This is the main part of a swing-down die head that threads pipe up to 60.3 mm. The datum is the spindle's axis and the flat face towards a cam plate. Four cutting tools, 12 mm wide and 23 mm deep in section, slide radially at 45, 135, 225 and 315 degrees, flush with that face; each takes 2.3 kN sideways. The cam plate's ribs stand 4 mm proud, between 57 and 83 mm radius. A cover with a 93.9 mm hub seats on the face, with four M6 screws on 42.3 mm radius, the first at 78 degrees, and 6 mm dowels on 41.5 mm at 103 and 283. The head hinges on a 16 mm post 107 mm to the left and 6 mm below the axis; a 1.2 mm shim there ends 2 mm behind the face. Oil leaves the post 13 mm behind the face and must reach the cut. Raised 120 degrees, the head must stop against a sleeve of 22 mm radius, centred 123 mm left and 41 mm below. Tools must stay put during changes. 1,500 a year.

A round body with an arm, pads and a heel is a natural casting. Ductile iron is stiff and takes the tools' sliding. It is sand cast, milled on the datum face, drilled and painted outside.

The bore is 72 mm, so the pipe passes freely. The disc is 22 mm thick, less than the tools' 23 mm, so a pad over each slot rises to 30 mm and leaves 7 mm of iron behind the tool and about 6 mm beside it. A ring 4.3 mm deep clears the cam's ribs.

The hinge eye is 24 mm long, for a steady fit on the post, and its face is cut back 2 mm for the shim. A 6.75 mm hole runs from the eye straight into the bore, 13 mm behind the face, and carries the oil. In line with it, the eye's outer side is tapped M8 for a screw that locks the post.

A heel on the eye reaches 21 mm from the hinge and meets the sleeve at 120 degrees. A tapped M4 hole behind each slot takes a ball plunger that holds the tool.

The model, in CadQuery:

```python
"""Die body."""

import math
import cadquery as cq

DRAFT = 1.5
AXIS_Z = 132
RAIL_Z = 91
DIE_PIVOT = (-107, 35)
DIE_R = 92
DIE_BORE = 72
DIE_HUB = 94
POST_D = 16
CHASER = (75, 12, 23)
CHASER_TURN = 45
RIB = (6, 4)
DETENT_R = 85
THREAD = {3: 0.5, 4: 0.7, 5: 0.8, 6: 1, 8: 1.25, 10: 1.5, 12: 1.5, 16: 2}  # M12 is fine


def polar(r, angle, about=(0, 0)):
    return about[0] + r * math.cos(math.radians(angle)), about[1] + r * math.sin(math.radians(angle))


DIE_EYE = DIE_PIVOT[0], DIE_PIVOT[1] + RAIL_Z - AXIS_Z
EYE_TURN = math.degrees(math.atan2(DIE_EYE[1], DIE_EYE[0]))
SLOTS, RECESS = [CHASER_TURN + 90 * k for k in range(4)], (DIE_HUB / 2 + 1, DIE_R - 4, RIB[1] + 0.3)
DIE_SCREWS, DIE_DOWELS = [polar(42.3, a + 33) for a in SLOTS], [polar(41.5, a + 58) for a in SLOTS[::2]]
OIL_Z = 13
DETENTS = [polar(DETENT_R, a) for a in SLOTS]  # ball plungers hold the chasers while they are changed


def die_body_casting():
    body = (
        cq.Workplane("XZ")
        .polyline([(DIE_BORE / 2, -2), (DIE_R + 0.3, -2), (DIE_R - 0.3, 22), (DIE_BORE / 2, 22)])
        .close()
        .revolve(360, (0, 0, 0), (0, 1, 0))
        .faces(">Z")
        .edges(cq.selectors.RadiusNthSelector(-1))
        .fillet(3)
    )

    x0, x1 = DIE_BORE / 2 + 2, 97.5
    arm = (
        cq.Workplane("XY", origin=((x0 + x1) / 2, 0, -2))
        .placeSketch(cq.Sketch().rect(x1 - x0, 26).vertices().fillet(6))
        .extrude(32, taper=DRAFT)
        .faces(">Z")
        .edges()
        .fillet(3)
    )
    for angle in SLOTS:
        body = body.union(arm.rotate((0, 0, 0), (0, 0, 1), angle))

    eye = (
        cq.Workplane("XY", origin=(DIE_EYE[0] + 12.5, DIE_EYE[1], -2))
        .slot2D(25 + 2 * 14.3, 2 * 14.3)
        .extrude(28, taper=DRAFT)
    )

    # meets the sleeve when the head is raised
    side = math.degrees(math.acos((9 - 5.1) / 16))
    heel = (
        cq.Workplane("XY", origin=(*DIE_EYE, -2))
        .moveTo(*polar(9, 90 - side))
        .lineTo(*polar(5.1, 90 - side, (0, 16)))
        .threePointArc((0, 16 + 5.1), polar(5.1, 90 + side, (0, 16)))
        .lineTo(*polar(9, 90 + side))
        .threePointArc((0, -9), polar(9, 90 - side))
        .close()
        .extrude(11, taper=DRAFT)
    )

    below = cq.Workplane("XY").rect(300, 300).extrude(-5)
    return body.union(eye).union(heel).cut(below)


body = die_body_casting()
body = body.cut(cq.Workplane("XY").circle(RECESS[1]).circle(RECESS[0]).extrude(RECESS[2]))

slot = cq.Workplane("XY").center(65, 0).rect(90, CHASER[1]).extrude(CHASER[2])
for angle in SLOTS:
    body = body.cut(slot.rotate((0, 0, 0), (0, 0, 1), angle))

eye_relief = cq.Workplane("XY").moveTo(-130, -30).lineTo(-DIE_R - 1, -30).lineTo(-DIE_R - 1, 20).lineTo(-130, 20).close().extrude(2)
body = body.cut(eye_relief)

# a blind thread is drilled three pitches deeper
body = (
    body.cut(cq.Workplane("XY").pushPoints(DIE_SCREWS).circle(6 / 2).extrude(14))
    .cut(cq.Workplane("XY").pushPoints(DIE_SCREWS).circle((6 - THREAD[6]) / 2).extrude(14 + 3 * THREAD[6]))
    .cut(cq.Workplane("XY").pushPoints(DIE_DOWELS).circle(5.98 / 2).extrude(11))
    .cut(cq.Workplane("XY").pushPoints([DIE_EYE]).circle(POST_D / 2).extrude(26))
)

oil_plane = cq.Plane(origin=(0, 0, OIL_Z), xDir=(0, 0, 1), normal=(*polar(1, EYE_TURN), 0))
for start, d, depth in ((14, 8, 8), (-7, 6.75, 65.5)):
    oil = cq.Workplane(oil_plane).workplane(offset=math.hypot(*DIE_EYE) + start).circle(d / 2).extrude(-depth)
    body = body.cut(oil)

body = body.cut(cq.Workplane("XY", origin=(0, 0, 30)).pushPoints(DETENTS).circle(4 / 2).extrude(CHASER[2] - 30))

result = body
```
